If a robot's shoulder drive runs away, one sacrificial piece at each end of travel must stop the arm. Two per robot makes 120 a year.

Each stands on a flat seat, 33 wide at the narrower place, with an M10 thread, 17 deep, in its middle. Measured from that seat, the striking face arrives at 68 mm, square to it. The last 4 mm belong to the pad of a polyurethane plug, which we buy to suit and press into your piece's free end.

In normal use the drive may lean on the stop with its peak torque, 10,000 N m at a radius of 270, and nothing may yield. In an overrun it must swallow 3.08 kJ once, without passing more than 90 kN into the castings. A fitter then replaces it on site. Chips and mist.

A thin tube that folds up gives a nearly steady force, so the piece is a cup: outside 40, wall 3, floor 5, height 64. With the plug's pad it fills the 68 mm.

- Leaning: 10,000 / 0.270 = 37 kN on a wall of π × 37 × 3 = 349 mm² is 106 MPa, under half the yield of S235. The chamfer leaves the rim only 2 wide, π × 36 × 2 = 226 mm², and there it is 164 MPa, still under the yield of 235.
- Overrun: I estimate a folding force of 76 kN. Over 70% of the 59 mm of free wall that takes 76 × 0.041 = 3.1 kJ. The margin is thin, and the first peak may run above 76 kN, so a crush test must confirm both energy and force. The striking face swings about the shoulder, so over that stroke it tilts by 41 / 270 rad, or 9°, and folds the cup's outer side by 44 mm; the test must tilt it likewise. One test is not enough: the energy needs at least 3.08 / 0.041 = 75 kN and the castings allow 90, a spread of 1.2, but the tensile strength of S235 may lie anywhere from 360 to 510 MPa, a spread of 1.4, and the folding force follows it. So a cup from each melt of steel must be crushed before the others are fitted.

Mild steel folds without cracking. Wall and floor are turned in one chucking, because an uneven wall would buckle to one side. The rim has a 1 mm chamfer, where the first fold starts. An 11 mm hole in the floor takes one M10 screw from inside, under the plug. On the narrower seat the floor overhangs by 3.5 mm on two sides; the crush test must show that it carries this. The cup is blackened.

The model, in CadQuery:

```python
"""Shoulder crush cup."""

import cadquery as cq

CLEAR = {3: 3.4, 4: 4.5, 5: 5.5, 6: 6.6, 8: 9, 10: 11, 12: 13.5, 16: 17.5, 20: 22}  # ISO 273, medium
CUP_D, CUP_WALL, CUP_FLOOR, CUP_PAD, CUP_SCREW = 40, 3, 5, 4, 10
SHOULDER_STOP = 68


def cup_profile(height):
    r, hole, rim = CUP_D / 2, CLEAR[CUP_SCREW] / 2, height - CUP_PAD
    return [(hole, 0), (r, 0), (r, rim - 1), (r - 1, rim), (r - CUP_WALL, rim), (r - CUP_WALL, CUP_FLOOR), (hole, CUP_FLOOR)]  # the first fold starts at the chamfered rim


profile = cup_profile(SHOULDER_STOP)

result = cq.Workplane("XZ").polyline(profile).close().revolve(360, (0, 0, 0), (0, 1, 0))
```
